Under the iron core of a small motor, three phase wires cross from tooth to tooth. This part guides them and holds the core at its height above the aluminium base.

Take the core's underside as zero and measure down. The base's floor is at 1.6 mm. A tube up to 5.24 mm across passes through the middle. The core's yoke, to which this part is glued, runs from 5.2 to 6.2 mm diameter. The wires are 0.39 mm over the enamel, are drawn tight round this part, and lie centred at 0.28, 0.67 and 1.06 mm. They must touch no metal, and must stay inside 3.5 mm radius, where the mounting screws begin.

The wire runs at about 80 °C, with peaks near 165 °C for a couple of seconds. 50,000 a year.

It has to insulate, stand the heat and set a height, and a plain ring does all three. Phenolic laminate tube does not melt in the short peaks as many plastics would. The ring is sawn from tube against a stop, so the one size that matters, the length, comes from one cut.

That length is 1.6 mm, the full distance from core to floor. The lowest wire then clears the floor by 0.35 mm.

The bore is 5.3 mm, 0.03 mm a side over the thickest part of the tube. The outside is 5.8 mm. A wire drawn round it reaches 2.9 + 0.39 = 3.29 mm radius, 0.21 mm inside the screws. The wall that remains is 0.25 mm, held round at its upper end by the glue to the core. There are no grooves: each phase keeps its own height through the winder's path.

The model, in CadQuery:

```python
"""Stator collar. Bonded under the yoke before winding: the crossovers are drawn round it, and it keeps them off the base.

Z = 0 is the end that stands on the base's floor; the core's underside is at Z = COLLAR_H.
"""

import cadquery as cq

WELL_Z = 2.0
STACK_Z = 3.6  # the core's underside; like WELL_Z, the base's floor, it counts from the base's mounting face
COLLAR_D, COLLAR_BORE, COLLAR_H = 5.8, 5.3, STACK_Z - WELL_Z

result = (
    cq.Workplane("XY")
    .circle(COLLAR_D / 2)
    .circle(COLLAR_BORE / 2)
    .extrude(COLLAR_H)
)
```
